A steel connector plate closes the electrical room in the base of a workshop robot, and it needs a seal against dust and coolant splash. The plate measures 346 x 132 mm with 6 mm corner radii, and it screws down hard onto a raised land of 334 x 120 mm with square corners. All eight screws go through that land. Round it the casting is cut back by 2 mm, out past the plate's edge.

The seal sits in that step. It mustn't hold the plate off its land, must put up with oil, and should survive the plate being taken off for service. Make 300 a year.

The step leaves a strip 6 mm wide and 2 deep all round, with no screws in it, so the seal is a plain unbroken frame: 334 x 120 inside with square corners, 346 x 132 outside with 6 mm radii. It fits round the land, which holds it in place while the plate goes on.

What is left to choose is the stuff and its thickness. Closed-cell nitrile foam stands oil and doesn't soak up coolant. At 3 mm thick it is squeezed by a third when the plate seats. Foam gives way softly enough that the screws still pull metal onto metal, where solid rubber in the same gap would fight them.

It is die-cut from sheet in one stroke.

CAD program (OpenSCAD, mm):

```openscad
// Panel gasket.

$fn = 96;

PANEL_W = 346;
PANEL_H = 132;
GASKET_T = 3;
GASKET_W = 6;
PANEL_LAND = [PANEL_W - 2 * GASKET_W, PANEL_H - 2 * GASKET_W];

// A frame of foam round a land of that size.
module gasket(land) {
    linear_extrude(GASKET_T)
        difference() {
            offset(r = GASKET_W) square(land, center = true);
            square(land, center = true);
        }
}

gasket(PANEL_LAND);
```
